Between a motor shaft and the floating friction ring of its brake, a driver is needed that passes up to 1.7 Nm and lets the ring slide and centre itself. From the bearing face on the shaft (z = 0), the shaft is 23.95 mm in diameter with two flats 22.95 apart, up to z 2.8. The ring lies at z 2.25 to 3.75, with a 36 mm bore and six notches, 4.75 wide, out to radius 20.8. A fixed part leaves an opening of 30 mm up to z 0.9, and the brake's armature, which does not turn but slides 0.15 toward the bearing when the brake opens, leaves one of 33 mm up to 2.25; the driver must enter from the rear through a 40.6 mm opening. It also carries a magnetic encoder ring, 33.5 mm across, seated at z 3.4 on a 24.95 mm spigot 0.45 long. It turns at 3,030 rpm in a robot joint; yearly need 1,500.

Six arms reach into the ring's notches. Their tips are 39.6 across, so they pass the 40.6 opening and leave 1 mm at the bottom of each notch for the ring to float. At 4.6 wide they have 0.15 of play.

The arms overlap the ring by 1.8 mm. Shared evenly, 1.7 Nm gives 1.7/0.0189/6 = 15 N on each. They lie at z 2.5 to 3.4, within the ring's thickness and 0.25 clear of the armature in front when the brake is closed, and 0.4 when it is open.

Below them a 27 mm barrel passes both openings with 1.5 mm or more to spare. Its bore, 24 with flats 23 apart, drives by shape and is bonded to the shaft. A 25 mm recess centres the encoder ring.

I turn it from 7075-T6 and mill bore and arms. Aluminium is strong enough here, and does not lead the brake's magnetic field to the encoder.

The model, in build123d:

```python
"""Brake hub. The bearing face on the shaft, z = 0 in the brief, lies at z = 45.3 here (rear_bearing_top)."""

from math import sqrt
from build123d import *

rear_bearing, rear_bearing_z = (25, 32, 4), 41.3  # 6705
rear_bearing_top = rear_bearing_z + rear_bearing[2]
hub_d = 27
hub_seat_d = 24
hub_flats = 23
arms, arm_w, arm_tip_d, arm_bottom, arm_top = 6, 4.6, 39.6, 47.8, 48.7
small_ring_d = 33.5
small_pilot_d = 25
small_pilot_z = 48.15


def spot(angle, along, across=0, z=0):
    """A place so far along a direction and so far across it, with its x axis in that direction."""
    return Rot(0, 0, angle) * Pos(along, across, z)


def around(r, angles, z=0):
    return [spot(a, r, 0, z) for a in angles]


def corners(profile):
    """The (radius, z) corners of a profile that is given as (diameter, z) or (diameter, z, chamfer)."""
    points = [Vector(p[0] / 2, p[1]) for p in profile]
    out = []
    for k, (point, given) in enumerate(zip(points, profile)):
        sides = (points[k - 1], points[(k + 1) % len(points)])
        out += [point + (side - point).normalized() * given[2] for side in sides] if len(given) > 2 else [point]
    return [(p.X, p.Y) for p in out]


def half_section(profile):
    with BuildSketch(Plane.XZ) as section:
        Polygon(*corners(profile), align=None)
    return section.sketch


def on_circle(vertices, d):
    return [v for v in vertices if abs(sqrt(v.X ** 2 + v.Y ** 2) - d / 2) < 1e-4]


def star(d, angles, width, tip_d, corner):
    """A disc with straight arms that reach past tip_d."""
    with BuildSketch() as outline:
        with Locations(Rot(0, 0, angles[0])):
            Circle(d / 2)
        with Locations(*around(0, angles)):
            Rectangle(tip_d / 2 + 0.5, width, align=(Align.MIN, Align.CENTER))
        fillet(on_circle(outline.vertices(), d), corner)
    return outline.sketch


brake_hub_profile = [
    (hub_flats - 1, rear_bearing_top), (hub_d, rear_bearing_top, 0.2), (hub_d, arm_bottom), (arm_tip_d, arm_bottom),
    (arm_tip_d, arm_top), (small_pilot_d, arm_top, 0.1), (small_pilot_d, small_pilot_z), (hub_flats - 1, small_pilot_z)]


def hub_arms():
    return star(small_ring_d - 1, range(0, 360, 360 // arms), arm_w, arm_tip_d, 1.6)


def hub_bore():
    with BuildSketch() as bore:
        Circle(hub_seat_d / 2)
        Rectangle(hub_flats, hub_seat_d, mode=Mode.INTERSECT)
    return bore.sketch


with BuildPart() as hub:
    revolve(half_section(brake_hub_profile), Axis.Z)
    extrude(hub_arms(), arm_top, mode=Mode.INTERSECT)
    extrude(hub_bore(), arm_top, mode=Mode.SUBTRACT)

result = hub.part
```
